This is the swinging half of a drone arm's fold. Datum: arm axis at the fold plane; x outward, y toward the hinge, z up.

- Hinge: vertical M5 bolt at x 0, y 28, between bush faces at z ±24.2.
- The fixed half has a face at x 0 and a half-round tongue at y < 0, of inner radius 20.3 growing to 20.7 at x 42.
- A sleeve screws over both halves. Yours completes its 51 × 5 right-hand thread, 1.4 deep, from x 11 to 29.5, and its cone, radius 24.25 at x 35 to 23.8 at x 42. The tongue's grooves cross z 0 at x 11, 16, 21 and 26, yours 2.5 further out. Beyond the cone the sleeve's bore narrows to radius 21.3 at x 58 and 21 at x 70.5, where its neck closes round the tube; stay clear of it.
- Carbon tube, 35 outside, 32 inside, from x 4 outward, with a vertical 4.1 hole at x 48.
- A 15.5 × 8.2 plug passes through; its 9 mm loom bends here.
- At 114° a fixed web stops it, 7 mm from the hinge axis.

Loads: 137 N up at x 450; 5 N m about z. Outdoors. 9,000 a year.

Thread, knuckle and tube seat in one piece, 9,000 times a year, call for injection moulding. PA6-GF30 gives the stiffness. Two slides form the tube's seat and the end face.

The tube sits 63 mm deep, since it brings 137 N × 383 mm = 52 N m at the mouth. Six straight lands centre it in the drafted seat and leave room for adhesive. Pins from above and below enter its cross hole and fix its roll. Hinge and pin holes are drilled in one jig, so they lie parallel.

A round spigot fits the tongue with 0.05 mm of radial play and sets the open position. Around it the half shell would be about 7.5 mm of solid plastic, which would sink and warp, so pockets core it out to ribs.

The knuckle is 48 mm high, with 0.2 mm of play at each bush. A fin 9.5 mm long on it meets the web at 114°. The 25 mm window passes the plug, and its lip has a 1.5 mm radius for the loom.

CAD program (build123d, mm):

```python
"""Fold outer."""

import functools
import math
from build123d import *

DRAFT = 1
WINDOW_D = 25
LEAD_IN = 1
FOLD_WALL = 4
HINGE_Y = 28
KNUCKLE_R = 7
KNUCKLE_H = 24
LUG_OUT = 30
THREAD_D = 51
THREAD_PITCH = 5
THREAD_END = 29.5
THREAD_DEPTH = 1.4
TONGUE_L, TONGUE_IN, TONGUE_TIP, CONE_START, CONE_R = 42, 20.3, 23.8, 35, 24.25
SPIGOT_END, NECK_R = 67, 22.5
SHELL_POCKETS, SHELL_FLOOR_R, SHELL_RIB = ((3, 6.5), (10.5, 14), (18.3, 30)), 21, 4.4  # core the outer half's thick shell out to ribs
SLEEVE_START = 11
BUSH_BORE = 5.1
TUBE_D = 35
TUBE_WALL = 1.5
KEY_FROM_END = 44
KEY_PIN, KEY_PIN_HEAD = (4, 5), 6.8  # one from each side; its head stops it level with the tube's bore, so that nothing stands in the leads' way


def tan(degrees):
    return math.tan(math.radians(degrees))


def oblong(x0, x1, y0, y1):
    return [(x0, y0), (x1, y0), (x1, y1), (x0, y1)]


def inset(points, by):
    """A polygon with every side moved inward."""
    way = math.copysign(1, sum(a[0] * b[1] - b[0] * a[1] for a, b in zip(points, [*points[1:], points[0]])))
    moved = []
    for k, point in enumerate(points):
        before, here, after = Vector(points[k - 1]), Vector(point), Vector(points[(k + 1) % len(points)])
        n, m = (Vector(0, 0, way).cross(side.normalized()) for side in (here - before, after - here))
        corner = here + (n + m) * (by / (1 + n.dot(m)))
        moved.append((corner.X, corner.Y))
    return moved


def drafted(points, *heights, at=0.0, draft=DRAFT, plane=Plane.XY):
    """A polygon at the height `at`, extruded with draft to one height, or both ways to two."""
    rings = [[plane.from_local_coords((x, y, z)) for x, y in inset(points, abs(z - at) * tan(draft))] for z in sorted((at, *heights))]
    sides = [[a[k - 1], a[k], b[k], b[k - 1]] for a, b in zip(rings, rings[1:]) for k in range(len(points))]
    return Solid(Shell([Face(Wire.make_polygon(corners)) for corners in (rings[0], rings[-1], *sides)]))


def boss(radius, *heights, at=0.0, draft=DRAFT):
    """The same for a circle about Z."""
    levels = sorted((at, *heights))
    flank = [(radius - abs(z - at) * tan(draft), 0, z) for z in levels]
    return Solid.revolve(Face(Wire.make_polygon([(0, 0, levels[0]), *flank, (0, 0, levels[-1])])), 360, Axis.Z)


def rod(diameter, start, end):
    way = Vector(end) - Vector(start)
    return Solid.make_cylinder(diameter / 2, way.length, Plane(start, z_dir=way))


HINGE = (0, HINGE_Y)
FIN_L = 9.5
KEY_PIN_X = FOLD_WALL + KEY_FROM_END
KEY_PIN_Z = TUBE_D / 2 - TUBE_WALL + KEY_PIN[1]


def helical_groove(root, width, mouth, share, middles, side, rounded=False):
    """Right-hand grooves along X with 30 degree flanks, `width` wide at the radius `root`; each crosses y = side at one of `middles`."""
    lip, radius = width / 2 + abs(mouth - root) * tan(30), width / 2 / tan(30)
    foot = (root + radius / 2, 0.75 * width) if rounded else (root, width / 2)
    with BuildSketch(Plane.XZ) as section:
        with BuildLine():
            Polyline(foot, (mouth, lip), (mouth, -lip), (foot[0], -foot[1]))
            if rounded:
                ThreePointArc((foot[0], -foot[1]), (root, 0), foot)
            else:
                Line((foot[0], -foot[1]), foot)
        make_face()
    groove = Solid.sweep(section.sketch.face(), Edge.make_helix(THREAD_PITCH, share * THREAD_PITCH, root), is_frenet=True).rotate(Axis.Z, -180 * share)
    return [Plane((x - share * THREAD_PITCH / 2, 0, 0), x_dir=(0, side, 0), z_dir=(1, 0, 0)) * groove for x in middles]


def thread_grooves(side):
    """The thread that the lock sleeve runs on, where it crosses the half shell on one side of the arm. Its root is one full radius."""
    middles = [SLEEVE_START + n * THREAD_PITCH / 2 for n in range(side > 0, 9, 2)]
    return helical_groove(THREAD_D / 2 - THREAD_DEPTH, 1, THREAD_D / 2 + 0.5, 0.56, middles, side, rounded=True)


SHELL_CONE = [(TONGUE_L, TONGUE_TIP), (CONE_START, CONE_R), (THREAD_END + 1.2, CONE_R), (THREAD_END, THREAD_D / 2)]


def knuckle_relief():
    """Thins the wall behind the knuckle."""
    return drafted([(15, -9.3), (19.6, -4), (19.6, 4), (15, 9.3)], 8, at=-1, draft=2, plane=Plane.YZ)


@functools.cache
def make_fold_outer(reamed=True):
    """Socket for the carbon tube, the other threaded half shell, and the knuckle with its stop fin."""
    spigot, at_tip = TONGUE_IN - 0.05, TONGUE_IN - 0.05 + TONGUE_L * tan(0.6)
    bore, start, window = TUBE_D / 2 + 0.05, 0.2, WINDOW_D / 2
    with BuildPart() as fold:
        # The neck before the thread lets the sleeve screw on by two thirds of a turn more, to take up play.
        with BuildSketch():
            Polygon((start, 0), (start, NECK_R), (SLEEVE_START - 1.9, NECK_R), (SLEEVE_START + 1, THREAD_D / 2), *reversed(SHELL_CONE), (TONGUE_L + 3, at_tip - 1), (TONGUE_L + 3, 0), align=None)
        revolve(axis=Axis.X)
        split(bisect_by=Plane.XZ.offset(-0.1), keep=Keep.BOTTOM)
        add(thread_grooves(1), mode=Mode.SUBTRACT)
        with BuildPart(mode=Mode.SUBTRACT):
            add([drafted(oblong(SLEEVE_START - 1, TONGUE_L + 4, *span), -LUG_OUT, LUG_OUT, draft=-DRAFT) for span in SHELL_POCKETS])
            add(rod(2 * SHELL_FLOOR_R, (0, 0, 0), (SPIGOT_END, 0, 0)), mode=Mode.SUBTRACT)
            Box(2 * SPIGOT_END, 2 * THREAD_D, SHELL_RIB, mode=Mode.SUBTRACT)
        with BuildSketch():
            Polygon((start, 0), (start, spigot - LEAD_IN), (start + LEAD_IN, spigot), (TONGUE_L, at_tip), (SPIGOT_END, at_tip - 0.2), (SPIGOT_END, 0), align=None)
        revolve(axis=Axis.X)
        with Locations(HINGE):
            add(boss(KNUCKLE_R, -KNUCKLE_H, KNUCKLE_H))
        add(drafted(oblong(start, 4.2, 6, HINGE_Y), -KNUCKLE_H + 1, KNUCKLE_H - 1))
        add(drafted(oblong(0, FIN_L, HINGE_Y + KNUCKLE_R - 3.2, HINGE_Y + KNUCKLE_R - 0.01), -KNUCKLE_H + 1, KNUCKLE_H - 1))
        with Locations(HINGE):
            add(boss(BUSH_BORE / 2 - 0.35, -KNUCKLE_H, KNUCKLE_H, draft=-0.6), mode=Mode.SUBTRACT)
        if reamed:
            add(rod(BUSH_BORE + 0.1, (*HINGE, -KNUCKLE_H), (*HINGE, KNUCKLE_H)), mode=Mode.SUBTRACT)
        add(knuckle_relief(), mode=Mode.SUBTRACT)
        # The seat is drafted; six straight lands centre the tube, which is bonded and pinned. The window's lip is round for the leads.
        with BuildPart(mode=Mode.SUBTRACT):
            with BuildSketch() as seat:
                Polygon((-1, 0), (-1, window + 2), (start, window + 2), (start, window), (FOLD_WALL, window), (FOLD_WALL, bore + 0.1), (SPIGOT_END, bore + 0.1 + SPIGOT_END * tan(0.5)),
                        (SPIGOT_END, 0), align=None)
                fillet(seat.vertices().sort_by_distance((start, window, 0))[0], 1.5)
            revolve(axis=Axis.X)
            with BuildSketch(Plane.YZ.offset(FOLD_WALL)):
                with PolarLocations(bore + 0.6, 6, start_angle=30):
                    Rectangle(2, 3)
                Circle(bore, mode=Mode.SUBTRACT)
            extrude(amount=SPIGOT_END, mode=Mode.SUBTRACT)
            add(Solid.make_cone(bore + LEAD_IN, bore - 0.1, LEAD_IN + 0.1, Plane((SPIGOT_END, 0, 0), z_dir=(-1, 0, 0))))
        if reamed:
            add(rod(KEY_PIN[0], (KEY_PIN_X, 0, -LUG_OUT), (KEY_PIN_X, 0, LUG_OUT)), mode=Mode.SUBTRACT)
            add([Solid.make_cone(KEY_PIN_HEAD / 2, 0, KEY_PIN_HEAD / 2, Plane((KEY_PIN_X, 0, side * KEY_PIN_Z), z_dir=(0, 0, -side))) for side in (1, -1)], mode=Mode.SUBTRACT)
    return fold.part


result = make_fold_outer()
```
